- The owner removes this cover to change a robot's battery from below. In use it carries the pack.
- Datum: the base plate's underside, at the pack's middle, 17 mm above the court.
- Opening to cover: 43.4 mm wide and 75.4 mm long, plus a niche on the outer side, 12 mm wide and 54.6 mm long.
- M3 threads in the plate, 4 mm deep, 42 mm ahead of and behind the datum.
- Pack: 215 g, rests on this part, pressed down lightly by foam. A 20 g jolt makes 42 N.
- At least 12 mm must stay free above the court, screw heads included.
- Clay, drizzle and scraping.
- 100 a year.

A thin flat cover under the plate costs little ground clearance, and a flat piece needs only a laser cut. Aluminium 5052 stands damp clay without paint, and tumbling takes off the burrs that an owner's fingers would find.

The outline follows the opening and laps it by 1.7 mm all round, niche included. Two ears, 12 mm wide, reach out to the screws at 84 mm centres. Two screws are few enough for a quick change.

Thickness is 2 mm. With 42 N spread between the screws, the middle sees 42 x 84 / 8 = 441 N mm. Taking 46 mm of width, the section modulus is 31 mm³ and the stress 14 MPa. The underside is then 15 mm above the court, and M3 button heads end at 13.3 mm.

CAD program (build123d, mm):

```python
"""Battery hatch. z = 0 is its underside, 2 mm below the datum; its top lies against the plate."""

from build123d import *

BATTERY_W = 38
BATTERY_L = 70
BATTERY_PLAY = 0.4
CRADLE_WALL = 2
CRADLE_EARS = 42
NICHE_W = 12
NICHE_L = 50
HATCH_T, HATCH_LAP = 2, 2  # the pack comes out downward, through the base plate
CUT = Mode.SUBTRACT
HATCH_HOLES = [(0, y * CRADLE_EARS) for y in (-1, 1)]


def bay_plan(grown=0.0):
    """The battery's room and the niche beside it, from the middle of the pack."""
    w, l = BATTERY_W + 2 * (BATTERY_PLAY + grown), BATTERY_L + 2 * (BATTERY_PLAY + grown)
    with BuildSketch() as plan:
        Rectangle(w, l)
        Rectangle(w / 2 + NICHE_W, NICHE_L + 2 * grown, align=(Align.MIN, Align.CENTER))
        fillet([v for v in plan.vertices() if abs(v.Y) > l / 2 - 1 or v.X > w / 2 + 1], 1 + grown)
    return plan.sketch


with BuildPart() as hatch:
    with BuildSketch():
        add(bay_plan(CRADLE_WALL + HATCH_LAP))
        SlotCenterToCenter(2 * CRADLE_EARS, 12, rotation=90)
        with Locations(*HATCH_HOLES):
            Circle(1.7, mode=CUT)
    extrude(amount=HATCH_T)

result = hatch.part
```
